A robot's motor cables rise through the middle of its greased waist reducer. This part stands still between cables and grease while the turret turns round it.

Heights are from the base's flat seat.
- Base: Ø100 bore, open below, from the seat down to −36 mm. The part must stay put without screws.
- Reducer input: turns round the part, bore Ø112, up to 145 mm.
- Turret: a 100 × 120 × 12 lip seal at 186–198 mm, then a Ø104 hole up to 220 mm. It turns 180° each way at 18 rpm.
- Inside: a cable bundle of Ø51 that twists with the turret.
- The seal is pushed on from above.
- Needed: 1,000 a year.

The seal settles the upper end: it needs a smooth, round Ø100 land. I turn the part from C45 tube. Turning leaves a fine spiral that can pump grease past the lip, and untreated C45 is soft, so the land is then induction-hardened to at least 45 HRC and plunge-ground to Ra 0.2 to 0.8 µm.

The bore is 88 mm, which leaves the 51 mm bundle 18.5 mm all round to twist in. The foot is 32 mm long and 0.08 mm larger than its bore, so it is pressed in and needs no screws. Above it the tube grows to Ø108. That shoulder lands on the base's seat and sets the height. It also leaves 2 mm to the turning reducer input.

Below the seal the outside tapers back to Ø100. The tube ends 210 mm above the seat, 12 mm past the seal and inside the turret's hole, again with 2 mm clearance. The top edge is chamfered outside so that the lip slides on, and inside for the cables. A plain outer chamfer of 1.5 mm at 45° would end at Ø97, where a Ø100 seal needs Ø94.5 or less at 15 to 30°, or the lip may fold or be cut. So this chamfer is 3 mm deep and 8 mm long: it ends at Ø94, slopes at 21° and begins 4 mm past the seal. The inner one is 1 mm, which leaves a 2 mm rim.

The part in CadQuery (millimetres):

```python
"""Cable tube. Its axis is z; the base's seat is at z = 140."""

import cadquery as cq

PRESS = 0.04
WAIST_SEAT = 140
TUBE, TUBE_BORE, TUBE_FROM, TUBE_TO = 100, 88, 108, 350
LEAD_DEPTH, LEAD_LENGTH = 3, 8  # the outer top chamfer, over which the seal's lip slides on

TUBE_PROFILE = [
    (TUBE_BORE / 2, TUBE_FROM + 2), (TUBE_BORE / 2 + 2, TUBE_FROM),
    (TUBE / 2 + PRESS - 1, TUBE_FROM), (TUBE / 2 + PRESS, TUBE_FROM + 1),
    (TUBE / 2 + PRESS, WAIST_SEAT), (54, WAIST_SEAT),
    (54, 300), (TUBE / 2, 306),
    (TUBE / 2, TUBE_TO - LEAD_LENGTH), (TUBE / 2 - LEAD_DEPTH, TUBE_TO),
    (TUBE_BORE / 2 + 1, TUBE_TO), (TUBE_BORE / 2, TUBE_TO - 1),
]

result = cq.Workplane("XZ").polyline(TUBE_PROFILE).close().revolve(360, (0, 0, 0), (0, 1, 0))
```
